Eighteen joint drives in a robot share one size of front bearing for the motor shaft. The housing's web is too thin to hold it, so a separate carrier is needed, which must also keep the gear's grease away from the motor and brake.

Datum: the web's rear face, toward the motor.
- The web is of aluminium, 3.5 mm thick, with a 41 mm bore, H6.
- Ball bearing: 25 × 37 × 7 mm. Its rear face may stand up to 1 mm behind the datum.
- Lip seal: 25 × 32 × 4 mm, on the gear's side of the bearing.
- The gear leaves room for 12 mm in front of the datum.
- A spring pushes the shaft toward the gear with 30 N.
- The strain wave gear pushes the shaft as well: toward the gear while it drives a load, toward the motor while it brakes one. In the largest drive, size 40 with a peak of 660 N m, that is 2 × 660 / 0.1016 × 0.07 × tan 20° = 330 N.
- Shaft speed: up to 3,360 rpm.
- Needed: 36 a year.

Bearing and seal together need 11 mm of depth, and the web offers 3.5. The hub therefore reaches 11 mm forward, into the space inside the gear, and only a 1 mm flange stays behind the web.

The flange, 46 mm across, lies on the web's rear face. The spring pushes the same way, and so does the gear while it drives a load: together 360 N, which press the flange home. While the gear brakes a load it pushes toward the motor, and 330 − 30 = 300 N hang on the bond. Over the 3 mm of bore behind the lead-in chamfer that is 0.8 MPa, which retaining compound holds with ease. The body is 40.98 mm, a close fit for retaining compound in the 41 mm bore.

The bearing's seat is 37.02 mm and 7 mm deep. Its floor is the shoulder that takes the 360 N toward the gear. Toward the motor there is no shoulder, so the bearing is bonded into its seat and onto the shaft with retaining compound too. In front a 32 mm bore, 5 mm deep, takes the seal by a press fit. Seat, seal bore and outside can be turned in one clamping, which keeps shaft and housing in line.

With loads this small, 6061-T6 is strong enough at a 2 mm wall, and it expands with an aluminium housing.

The model, in CadQuery:

```python
"""Shaft hub."""

import cadquery as cq

RETAIN = 0.02
LEAD = 0.5  # lead-in chamfer
SMALL_BEARING = (25, 37, 7)
SHAFT_SEAL = (25, 32, 4)
HUB_D, HUB_LENGTH, HUB_FLANGE = 41, 11, (46, 1)


def seat_for(bearing):
    return bearing[1] + RETAIN


def shaft_hub():
    """It holds the shaft's front bearing, and the seal that keeps the gear's grease from the brake. z = 0 lies on the rear of the housing's web."""
    r, seat, seal, (flange, top) = (HUB_D - RETAIN) / 2, seat_for(SMALL_BEARING) / 2, SHAFT_SEAL[1] / 2, HUB_FLANGE
    floor = top - SMALL_BEARING[2]
    return (
        cq.Workplane("XZ")
        .moveTo(seal, -HUB_LENGTH + 0.3)
        .lineTo(seal + 0.3, -HUB_LENGTH)
        .lineTo(r - LEAD, -HUB_LENGTH)
        .lineTo(r, -HUB_LENGTH + LEAD)
        .lineTo(r, 0)
        .lineTo(flange / 2, 0)
        .lineTo(flange / 2, top)
        .lineTo(seat + 0.3, top)
        .lineTo(seat, top - 0.3)
        .lineTo(seat, floor)
        .lineTo(seal, floor)
        .close()
        .revolve(360, (0, 0, 0), (0, 1, 0))
    )


result = shaft_hub()
```
